Please design the side of a blower scroll by which air enters. Datum: wheel axis and this part's outer face, z outward, x away from the outlet, y up.

- Scroll wall, 1 mm sheet, to be lapped from outside. Outer face: R106 about (11.5, 4.5) from 203° to 90°, R121 about (13.5, -10.5) to 0°, R134.5 about (0, -12.5) to -90°, then floor y = -147 to x = -105. Its 2.5 mm holes lie at z = -6.5, at normals 188, 152, 96, 56, 13, -8, -45 and -79°, and at x = -37 on the floor.
- Outlet duct: roof's top y = -44; 3.3 mm hole in its flange at (-92, -95.5).
- Wheel: end ring, bore 136, face at z = -23.3; keep 2 to 5 mm clear.
- Guard: four ST4.2 tapping screws, 175 circle, first at 75°.

Show the rotation, clockwise from outside. 20,000 a year.

Air must enter smoothly and little may leak back, so the opening becomes a drawn mouth in the same sheet: 133 mm bore, inside the ring's 136 mm, rounded at 11 mm. It is 20 mm deep and so ends 3.3 mm short of the ring.

The volume pays for press tools. Galvanised DX51D, 1 mm thick, is blanked, drawn and pierced. A rim 10 mm deep, bent at 3 mm outside radius, laps the scroll wall. Its nine 2.6 mm holes suit 2.4 mm blind rivets; the duct's rivet gets 3.4 mm. The rim stops just above the outlet's roof, where a 1.1 mm slit parts it from the flat cheek that shuts the duct's side.

A bead 1 mm deep, 7 mm inside the edge, stiffens the flat sheet. The guard's screws cut their thread in 3.2 mm pilots. The flow arrow is embossed 0.7 mm deep, so it can't peel off.

CAD program (CadQuery, mm):

```python
"""Inlet plate."""

from math import cos, radians, sin, sqrt, tan
import cadquery as cq

AXIS_BACK, AXIS_HIGH = 108, 160.5
SHEET, THICK_SHEET = 1, 1.5
FRONT, TOP, BACK, BOTTOM = -95.5, 111.5, 135.5, -148
SCROLL_R = (107, 122, 135.5)
SCROLL_C = ((FRONT + SCROLL_R[0], TOP - SCROLL_R[0]), (BACK - SCROLL_R[1], TOP - SCROLL_R[1]), (BACK - SCROLL_R[2], BOTTOM + SCROLL_R[2]))
RIM_H, RIM_R, RIM_START = 10, 3, 202.8  # the rim runs right up to the tongue
RIM_RELIEF = 1.2  # the slit between the rim's end and the cheek, measured along y
BEAD_IN, BEAD_R, BEAD_DEEP, BEAD_START, BEAD_END = 7, 3.5, 1, 158, -86
ARROW_TIP, ARROW_L, ARROW_W, ARROW_HEAD, ARROW_DEEP = (-63.5, -103.5), 35, 11.5, 12, 0.7
THROAT_D, MOUTH_R, MOUTH_DEEP = 133, 11, 20
GUARD_PCD, GUARD_ANGLE, GUARD_HOLE = 175, 75, 3.2  # pilots for ST4.2 tapping screws
CHEEK_TOP = -43
SEAM_IN = 6.5
RIM_HOLE, DUCT_HOLE = 2.6, 3.4  # in the outer sheets: the widest that ISO 15979 rivets fill
SEAM_ANGLES, SEAM_FLOOR_X = (188, 152, 96, 56, 13, -8, -45, -79), -37  # the rim's rivets
FLANGE_H = 130
TAB_R = 1.5
TAB_RIVET_BACK = 16
DUCT_END = THICK_SHEET + TAB_R - AXIS_BACK


def polar(r, angle, centre=(0, 0)):
    return centre[0] + r * cos(radians(angle)), centre[1] + r * sin(radians(angle))


def circle_of(pcd, count, start=0):
    return [polar(pcd / 2, start + k * 360 / count) for k in range(count)]


GUARD_HOLES = circle_of(GUARD_PCD, 4, GUARD_ANGLE)
CHEEK_HOLE = (TAB_RIVET_BACK - AXIS_BACK, FLANGE_H / 2 - AXIS_HIGH)


def on_scroll(angle, inset=0):
    """The point of the scroll whose outward normal has this angle."""
    k = 0 if angle > 90 else 1 if angle > 0 else 2
    return polar(SCROLL_R[k] - inset, angle, SCROLL_C[k])


SEAM = [(on_scroll(a), a) for a in SEAM_ANGLES] + [((SEAM_FLOOR_X, BOTTOM), -90)]


def cheek_edge():
    """From the rim's root down its relief, and over the outlet's roof."""
    x, y = on_scroll(RIM_START, RIM_R)
    return [(x, y), (x, y - RIM_RELIEF), (x - (y - RIM_RELIEF - CHEEK_TOP) / tan(radians(RIM_START)), CHEEK_TOP), (DUCT_END, CHEEK_TOP)]


def spiral(inset, start, end_x):
    """Three widening arcs, clockwise from the angle start, then the outlet's floor as far as end_x."""
    path = cq.Workplane("XY").moveTo(*on_scroll(start, inset))
    for c, r, a, b in zip(SCROLL_C, SCROLL_R, (start, 90, 0), (90, 0, -90)):
        if a != start:
            path = path.lineTo(*polar(r - inset, a, c))
        path = path.threePointArc(polar(r - inset, (a + b) / 2, c), polar(r - inset, b, c))
    return path.lineTo(end_x, BOTTOM + inset)


def across(angle, inset):
    """A section plane through the scroll's edge: x outward, y along the axis."""
    return cq.Plane(cq.Vector(*on_scroll(angle, inset), 0), cq.Vector(*polar(1, angle), 0), cq.Vector(*polar(1, angle - 90), 0))


def curl(plane, radius, deep, wall):
    """The section of an edge that bends from the plane's origin towards its x and then runs down."""
    centre = (0, -radius)
    return (
        cq.Workplane(plane)
        .moveTo(0, 0)
        .threePointArc(polar(radius, 45, centre), (radius, -radius))
        .lineTo(radius, -deep)
        .lineTo(radius - wall, -deep)
        .lineTo(radius - wall, -radius)
        .threePointArc(polar(radius - wall, 45, centre), (0, -wall))
        .close()
    )


def bead(radius):
    """A round bar with ball ends along the bead's path."""
    high = BEAD_R - BEAD_DEEP
    path = spiral(BEAD_IN, BEAD_START, BEAD_END).wire()
    bar = cq.Workplane(across(BEAD_START, BEAD_IN)).center(0, high).circle(radius).sweep(path, transition="transformed")
    for end, way in ((on_scroll(BEAD_START, BEAD_IN), BEAD_START), ((BEAD_END, BOTTOM + BEAD_IN), 90)):
        plane = cq.Plane(cq.Vector(*end, high), cq.Vector(*polar(1, way), 0), cq.Vector(0, 0, 1))
        bar = bar.union(cq.Workplane(plane).sphere(radius, angle3=180))
    return bar


def arrow_outline(grown):
    """The flow arrow from its tip, with every side moved out by grown."""
    head, half_w, end = ARROW_HEAD + grown, ARROW_W / 2 + grown, ARROW_L + grown
    half_arrow = [(head, head + grown * sqrt(2)), (head, half_w), (end, half_w)]
    return [(-grown * sqrt(2), 0), *[(x, -y) for x, y in half_arrow], *half_arrow[::-1]]


def arrow(z, grown):
    """The arrow sunk from the height z, with sides at 45 degrees."""
    return (
        cq.Workplane("XY", origin=(*ARROW_TIP, z))
        .polyline(arrow_outline(grown))
        .close()
        .workplane(offset=-ARROW_DEEP)
        .polyline(arrow_outline(grown - ARROW_DEEP))
        .close()
        .loft(ruled=True)
    )


def side_pressing():
    """The plate before its holes and mouth: rim, stiffening bead and flow arrow. The outer face is z = 0."""
    plate = (
        spiral(RIM_R, RIM_START, DUCT_END)
        .polyline(cheek_edge()[:0:-1], includeCurrent=True)
        .close()
        .extrude(-SHEET)
    )
    size = 2 * (BACK - BOTTOM)
    above = cq.Workplane("XY").box(size, size, 3 * BEAD_R, centered=(True, True, False))
    plate = plate.union(bead(BEAD_R + SHEET)).cut(bead(BEAD_R)).cut(above)
    edge = spiral(RIM_R, RIM_START, DUCT_END).wire()
    rim = curl(across(RIM_START, RIM_R), RIM_R, RIM_H, SHEET).sweep(edge, transition="transformed")
    return plate.union(rim).union(arrow(-SHEET, SHEET * tan(radians(22.5)))).cut(arrow(0, 0))


def seam_places(z):
    """On the outside of a rim, z pointing outward."""
    return [cq.Plane(cq.Vector(*at, z), cq.Vector(0, 0, 1), cq.Vector(*polar(1, a), 0)) for at, a in SEAM]


def pierced_side(holes, diameter):
    plate = side_pressing().pushPoints(holes).hole(diameter)
    for place in seam_places(-SEAM_IN):
        plate = plate.cut(cq.Workplane(place).circle(RIM_HOLE / 2).extrude(-2 * SHEET))
    return plate.pushPoints([CHEEK_HOLE]).hole(DUCT_HOLE)


def neck(bore, radius, deep, wall):
    """A hole's edge drawn down from the face z = 0."""
    root = bore / 2 + radius
    plane = cq.Plane(cq.Vector(root, 0, 0), cq.Vector(-1, 0, 0), cq.Vector(0, 1, 0))
    return curl(plane, radius, deep, wall).revolve(360, (root, 0, 0), (root, 1, 0))


def inlet_mouth():
    return neck(THROAT_D, MOUTH_R, MOUTH_DEEP, SHEET)


side, mouth = pierced_side(GUARD_HOLES, GUARD_HOLE), inlet_mouth()
result = side.pushPoints([(0, 0)]).hole(THROAT_D + 2 * MOUTH_R).union(mouth)
```
